The red stop button of a robotic mower rocks on a small mount fixed to the console. That mount is your part, one per mower.

Heights are from the console's flat top, x from the button's pivot, rearward positive, in mm. The pivot is a 4 mm pin, 10.5 high, lying across. The button's side walls leave 69 between them there; from 13 high they lean inward, by 11 in 16 of height, and leave 67.3 at 14.3. Its lower edge hangs 6 high at rest, from x -47 to 11. The front edge must be stopped after 3.5 of travel, and the rear edge held so that the button can't tip up. A coil spring, 8 inside and 9.6 outside, pushes the button up at x -18. The console has two blind screw pilots at x -17, 18 to each side. A magnet at x -34 works a sensor under the console, so nothing magnetic may lie there.

People hit the button with up to 100 N. Free area: x -57 to 21, 49 to each side. Sun, rain; 30,000 a year.

Pivot ears, spring seat and both stops belong in one piece, so that their positions depend on one tool. ASA suits the sun and doesn't disturb the magnet.

- The plate is 67 x 84 mm and 2.5 mm thick. Its top is the front stop: 6 - 2.5 = 3.5 mm of travel. A hard blow there goes straight through to the console.
- A ledge 3.5 mm high under the button's rear edge stops it from tipping up.
- Two ears, 3.6 mm thick, stand just inside the button's walls, so the pin bends little. A blow over the pivot puts 50 N on each: 50 / (4 x 3.6) = 3.5 MPa in the eye. The ears' tops, 14.3 high, measure 65.95 mm across, since the leaning walls come down beside them: 0.66 mm is left on each side at rest and about 0.5 at full travel. Ears 0.5 mm further out would leave 0.16 and nothing, and the button could jam before it meets its front stop.
- The eyes are 4.2 mm, formed by two side pins in the mould.
- A stud, 7.6 mm across and 4 mm high, centres the spring. It is cored from below against sink marks.
- Two 2.9 mm screws hold the plate in the blind pilots.

The model, in CadQuery:

```python
"""Stop base. The console's top is at z = 196, the pivot at x = 1."""

import math
import cadquery as cq

DRAFT = 1
CONSOLE_Z = 196
SMALL_CLEAR = 3.3
STOP_SIDE = [(-46, 202, 0), (-39, 236.5, 3), (7, 232, 4), (10, 226, 4), (12, 202, 0)]
STOP_PIVOT = (1, 206.5)
STOP_SPRING_X = -17
STOP_EYE = 4.2
STOP_SCREWS = [(-16, 18)]


def tan(degrees):
    return math.tan(math.radians(degrees))


def both(places):
    """Each place and its twin on the other flank."""
    return [(x, s * y) for x, y in places for s in (-1, 1)]


STOP_BASE_Z = CONSOLE_Z + 2.5

(rear, foot, _), (x, z) = STOP_SIDE[-1], STOP_PIVOT
x0, x1 = STOP_SIDE[0][0] - 6, rear + 3

base = (
    cq.Workplane("XY", origin=((x0 + x1) / 2, 0, CONSOLE_Z))
    .placeSketch(cq.Sketch().rect(x1 - x0, 84).vertices().fillet(6))
    .extrude(STOP_BASE_Z - CONSOLE_Z, taper=DRAFT)
    .faces(">Z")
    .edges()
    .chamfer(1.2)
)

# the ears' tops stay clear of the button's leaning walls, at full travel too
ear = (
    cq.Workplane("XY", origin=(x, (29.5 + 33.1) / 2, STOP_BASE_Z))
    .placeSketch(cq.Sketch().rect(9, 33.1 - 29.5).vertices().fillet(1))
    .extrude(z + 3.8 - STOP_BASE_Z, taper=0.6)
)

rib_height = foot - STOP_BASE_Z
narrowing = 2 * rib_height * tan(DRAFT)
rib = (
    cq.Workplane("XY", origin=(rear - 1.2, 0, STOP_BASE_Z))
    .rect(2.8, 50)
    .workplane(offset=rib_height)
    .rect(2.8 - narrowing, 50 - narrowing)
    .loft(ruled=True)
)

spring_post = (
    cq.Workplane("XY", origin=(STOP_SPRING_X, 0, STOP_BASE_Z))
    .circle(7.6 / 2)
    .extrude(4, taper=3)
)

eye = cq.Workplane("XZ", origin=(x, 0, z)).circle(STOP_EYE / 2).extrude(45, both=True)
spring_hole = (
    cq.Workplane("XY", origin=(STOP_SPRING_X, 0, CONSOLE_Z))
    .circle(3.6 / 2)
    .extrude(STOP_BASE_Z + 2 - CONSOLE_Z, taper=DRAFT)
)
screws = (
    cq.Workplane("XY", origin=(0, 0, CONSOLE_Z))
    .pushPoints(both(STOP_SCREWS))
    .circle(SMALL_CLEAR / 2)
    .extrude(STOP_BASE_Z - CONSOLE_Z)
)

result = (
    base.union(ear)
    .union(ear.mirror("XZ"))
    .union(rib)
    .union(spring_post)
    .cut(eye)
    .cut(spring_hole)
    .cut(screws)
)
```
